- The wearing piece of a 340 bar switching valve. It slides on a ceramic land 7 mm across, pressed on with 2.4 kN.
- The ceramic has six 0.5 mm openings at radius 2.5 mm, every 60°. Angles run anticlockwise from the front, the shaft's side.
- In the first position it joins 0° to 60° and 120° to 180°, and lets a 0.72 mm needle through to 300°. Turned 60° clockwise, it serves the next pairs.
- Datum: its seat on the shaft. Four 2.5 mm pins stand 2.5 mm out, at radius 5.7 mm, 15°, 120°, 195° and 285°.
- On the needle line, a soft sleeve, 1.86 mm across and 2 mm long, must be held inside. A 1.6 mm tube follows it 0.4 mm past the datum.
- A steel hoop of 16.00 mm bore surrounds it.
- Switching torque about 1 N m; water, alcohols, acetonitrile; 4 to 80 °C.
- 3,000 a year, plus spares.

It must slide on ceramic under 75 MPa (2,400 N / 32 mm², the land less grooves and holes), seal, and resist solvents. Bearing-grade PEEK does this and can be lapped flat. The seal is turned from rod, drilled, grooved and lapped.

- It is 3 mm thick, so the 2.5 mm pins end 0.5 mm short of the sliding face.
- Two grooves follow the 2.5 mm radius through 60°. A 1 mm ball cutter sunk 0.25 mm makes them 0.87 mm wide with round ends, which leaves 0.57 mm of sealing width to the land's edge.
- The needle hole is 0.8 mm. Above it a 1.8 mm seat, 2.4 mm deep, grips the sleeve and takes the end of the tube; a 0.6 mm floor remains.
- Pin holes are 2.6 mm, so the seal lifts off by hand tool. Their uneven spacing allows one position only.
- The outside is 16.06 mm, pressed into the hoop, which supports the rim.

CAD program (CadQuery, mm):

```python
"""Rotor seal. z = 0 is its seat on the shaft; the sliding face is at z = -3.

The sliding face is lapped after grooving, and kissed on the lap again once the seal is pressed into its hoop, flush at the seat.
"""

from math import cos, radians, sin
import cadquery as cq

STROKE = 60
EDGE = 0.3
PIN_D = 2.5
SEAL_PLAY = 0.1
SOFT_PRESS = 0.06  # interference of a turned polymer piece
SEAL_PIN_ANGLES = (15, 120, 195, 285)
SEAL_PIN_R = 5.7
ROTOR_D = 16
ROTOR_L = 3
GROOVE_ANGLES = (0, 120)  # where each groove starts; it ends STROKE further on
GROOVE_BALL, GROOVE_DEPTH = 1, 0.25  # the area of a 0.45 passage, but wider
NEEDLE_ANGLE = 300
NEEDLE_BORE = 0.8
NEEDLE_SEAL_D = 1.8
NEEDLE_SEAL_FLOOR = 0.6
NEEDLE_SEAT_MOUTH = 2.2
PORT_R = 2.5


def polar(radius, angle):
    return radius * cos(radians(angle)), radius * sin(radians(angle))


def around(radius, angles):
    return [polar(radius, angle) for angle in angles]


NEEDLE = polar(PORT_R, NEEDLE_ANGLE)

seal = (
    cq.Workplane("XY")
    .circle((ROTOR_D + SOFT_PRESS) / 2)
    .extrude(-ROTOR_L)
    .edges(">Z")
    .chamfer(EDGE)
    .pushPoints(around(SEAL_PIN_R, SEAL_PIN_ANGLES))
    .cskHole(PIN_D + SEAL_PLAY, PIN_D + 2 * EDGE, 90)
    .pushPoints([NEEDLE])
    .cskHole(NEEDLE_SEAL_D, NEEDLE_SEAT_MOUTH, 90, depth=ROTOR_L - NEEDLE_SEAL_FLOOR)
    .pushPoints([NEEDLE])
    .hole(NEEDLE_BORE)
)

groove_z = GROOVE_DEPTH - GROOVE_BALL / 2 - ROTOR_L
for angle in GROOVE_ANGLES:
    groove = (
        cq.Workplane("XZ")
        .moveTo(PORT_R, groove_z)
        .circle(GROOVE_BALL / 2)
        .revolve(STROKE, (0, 0, 0), (0, 1, 0))
        .rotate((0, 0, 0), (0, 0, 1), angle)
    )
    ends = (
        cq.Workplane("XY", origin=(0, 0, groove_z))
        .pushPoints(around(PORT_R, (angle, angle + STROKE)))
        .sphere(GROOVE_BALL / 2)
    )
    seal = seal.cut(groove).cut(ends)

result = seal
```
